- Two battery packs slide into a drone's tower from the rear, one behind the other. This part locates them and gives their straps something to pull against.
- Datum: centre of the tray's top face; y to the rear, z up.
- Packs: each 91 wide, 68 deep, 206 tall, 2.6 kg. Together they fill y = -68 to 68, from z = 2 upward.
- Rubber pads 2 mm thick go between the part and the front pack.
- Two straps, 25 mm wide, run round packs and part at z = 59 and 159. They should lie tight on the packs' sides.
- Fixing: the tray below and a deck at z = 268 both have 3.4 mm holes at x = ±15, y = -81. Screws come from their far sides.
- The front wall's inner face is at y = -94.5. A push button 19 mm across reaches in from it to y = -66, at x = 0, z = 239.
- Load: 3 g in any direction, 153 N. 100 a year.

A shallow channel locates the front pack on three sides and leaves the rear free for sliding both in; the straps hold the second pack to the first. It is one piece of 1.5 mm 5052-H32, laser-cut and bent, with inside radii of 1.5 mm.

The channel is 95 mm wide inside, 2 mm clear of the packs on each side. Its lips reach 24 mm back. The inner face lies at y = -70, which leaves room for the 2 mm pads.

Top and bottom end in feet 50 mm wide, bent toward the front wall. Fixed to both tray and deck, the channel is held at both ends. The feet have 4.2 mm holes for clinch nuts, since the screws come from the far sides.

At each strap a notch 27 mm high cuts lip and corner back to x = ±45.5, the packs' own width, so the strap lies on the pack and not on the lip. A window of 30 x 28 mm clears the button. Three larger windows lighten the back.

The model, in CadQuery:

```python
"""Battery guide."""

import cadquery as cq

SKIN = 1.5
PLATE = 2
BUTTON_Z = {"arming": 715, "power": 650}
CLINCH_HOLE = 4.2
TRAY_Z = 409
POWER_DECK_Z = 679
PACK = (91, 68, 206)
GUIDE_Y, GUIDE_HALF, GUIDE_LIP, GUIDE_FOOT, GUIDE_SCREWS = -PACK[1] - PLATE, PACK[0] / 2 + 2, 24, 18, [(-15, -81), (15, -81)]
BAND_Z = (470, 570)
BAND_W = 25

GUIDE_H, GUIDE_FOOT_W, GUIDE_END = POWER_DECK_Z - TRAY_Z - PLATE, 50, 6
GUIDE_WINDOWS = [(44, 50, 40), (44, 50, 110), (44, 30, 190), (30, 28, BUTTON_Z["power"] - TRAY_Z - PLATE)]  # width, height, middle


def guide_openings():
    """Windows in the guide's back, and notches that let the straps lie on the packs."""
    plane = cq.Workplane("XZ", origin=(0, lip, 0))
    straps = [(side * (PACK[0] / 2 + 25), z - TRAY_Z - PLATE) for side in (-1, 1) for z in BAND_Z]
    openings = plane.pushPoints(straps).rect(50, BAND_W + 2).extrude(GUIDE_LIP + SKIN).edges("|Y").fillet(1)
    for w, h, z in GUIDE_WINDOWS:
        openings = openings.union(plane.center(0, z).rect(w, h).extrude(GUIDE_LIP + SKIN).edges("|Y").fillet(6))
    return openings


back, lip, r, big = GUIDE_Y - SKIN, GUIDE_Y + GUIDE_LIP, SKIN, 2 * SKIN

channel = [(-GUIDE_HALF, lip), (-GUIDE_HALF, GUIDE_Y), (GUIDE_HALF, GUIDE_Y), (GUIDE_HALF, lip),
           (GUIDE_HALF + SKIN, lip), (GUIDE_HALF + SKIN, back), (-GUIDE_HALF - SKIN, back), (-GUIDE_HALF - SKIN, lip)]
guide = (
    cq.Workplane("XY", origin=(0, 0, GUIDE_END))
    .polyline(channel).close()
    .extrude(GUIDE_H - 2 * GUIDE_END)
    .edges("|Z").edges("<<Y[-2]").fillet(r)
    .edges("|Z").edges("<Y").fillet(big)
)

toe = GUIDE_Y - GUIDE_FOOT
profile = [(toe, 0), (GUIDE_Y, 0), (GUIDE_Y, GUIDE_H), (toe, GUIDE_H),
           (toe, GUIDE_H - SKIN), (back, GUIDE_H - SKIN), (back, SKIN), (toe, SKIN)]
feet = (
    cq.Workplane("YZ", origin=(-GUIDE_FOOT_W / 2, 0, 0))
    .polyline(profile).close()
    .extrude(GUIDE_FOOT_W)
    .edges("|X").edges(">>Y[-2]").fillet(r)
    .edges("|X").edges(">Y").fillet(big)
)

screws = cq.Workplane("XY").pushPoints(GUIDE_SCREWS).circle(CLINCH_HOLE / 2).extrude(GUIDE_H)

result = guide.union(feet).cut(guide_openings()).cut(screws)
```
